Fixed axle that carries two road wheels of a rubber-track chassis, one at each end. All places count from its middle.

- It hangs in two 8 mm plates with 35.3 mm bores. Their inner faces lie 33 mm from the middle on each side, and the axle has to keep them there.
- Outside each plate, from 41 to 123 mm, sit a seal sleeve, a ball bearing, a spacer and a second bearing, all for a 35 mm seat. Their inner rings stand still; they must slide on by hand and be clamped endwise against the plate.
- A wheel cover leaves room out to 141.8 mm.
- Worst load: 8 kN upward on each wheel, at 107.5 mm.
- Wheels come off for service in the field.
- Grease inside, mud outside the seals.
- 1,400 a year.

The largest bending is at the inner face of the plate: 8 kN x (107.5 - 33) mm = 596 N m. On a 35 mm section that is 142 MPa, so I take quenched and tempered 42CrMo4, which yields at roughly 650 MPa and leaves room for the notch at the shoulder.

The middle is 45 mm in diameter and 66 mm long. Its shoulders set the plates apart, and it stays as the bright bar comes, so the lathe works only on the ends. The seats are 34.98 mm, for bearings that slide on.

Each seat ends at 122 mm, 1 mm short of the outer bearing's face, so that a washer presses on the bearing and not on the axle. Then come a 4 mm relief and an M24 x 2 thread to 140 mm. A 4 mm washer and a 12 mm thin nut fit on it under the cover. The axle is 280 mm long and blackened.

CAD program (FreeCAD, mm):

```python
"""Wheel axle."""

import FreeCAD as App
import Part
from FreeCAD import Vector

BEARING_SLIP = 0.02  # taken off the seat of a standing inner ring, which slides on: g6
LEAD = 1  # lead-in chamfers
PLATE, SIDE_T = 8, 12  # thickness of the two plates that the axle hangs in, and of the side plates of the beam that holds them
BEAM_U = 54
TROUGH_U = BEAM_U - SIDE_T
PACKING = (100, 36, 1)  # a shim between each of the axle's plates and the beam's side plate, picked from 0.5 to 1.5 thick to fill the gap
HANGER_U = TROUGH_U - PACKING[2]  # outer faces of the axle's two plates
BRACKET_U = HANGER_U - PLATE  # their inner faces
WHEEL_BEARING = (35, 72, 17)
AXLE_MIDDLE_D, AXLE_SEAT_L, AXLE_THREAD, AXLE_THREAD_L, AXLE_RELIEF = 45, 81, (24, 2), 18, (21, 4)  # the seat counts from the plate
AXLE_SEAT_D = WHEEL_BEARING[0] - BEARING_SLIP


def step(d, z0, z1):
    """A round step about Z."""
    return Part.makeCylinder(d / 2, abs(z1 - z0), Vector(0, 0, min(z0, z1)))


def groove(d0, d1, z0, z1):
    return step(d1, z0, z1).cut(step(d0, z0, z1))


def rims(part, *places):
    """The round edges about Z at each (diameter, height)."""
    return [e for e in part.Edges if isinstance(e.Curve, Part.Circle)
            and any(abs(2 * e.Curve.Radius - d) < 1e-3 and abs(e.Curve.Center.z - z) < 1e-3 for d, z in places)]


middle = AXLE_MIDDLE_D
half = BRACKET_U
seat = AXLE_SEAT_D
seat_l = PLATE + AXLE_SEAT_L
thread = AXLE_THREAD[0]
thread_l = AXLE_THREAD_L
relief = AXLE_RELIEF

part = step(thread, -half - seat_l - thread_l, half + seat_l + thread_l)
part = part.fuse(step(seat, -half - seat_l, half + seat_l))
part = part.fuse(step(middle, -half, half)).removeSplitter()
for way in (-1, 1):
    part = part.cut(groove(relief[0], thread + 1, way * (half + seat_l), way * (half + seat_l + relief[1]))).removeSplitter()
    part = part.makeChamfer(LEAD / 2, rims(part, (seat, way * (half + seat_l))))
    part = part.makeChamfer(1.5, rims(part, (thread, way * (half + seat_l + thread_l))))

result = part
Part.show(result)
```
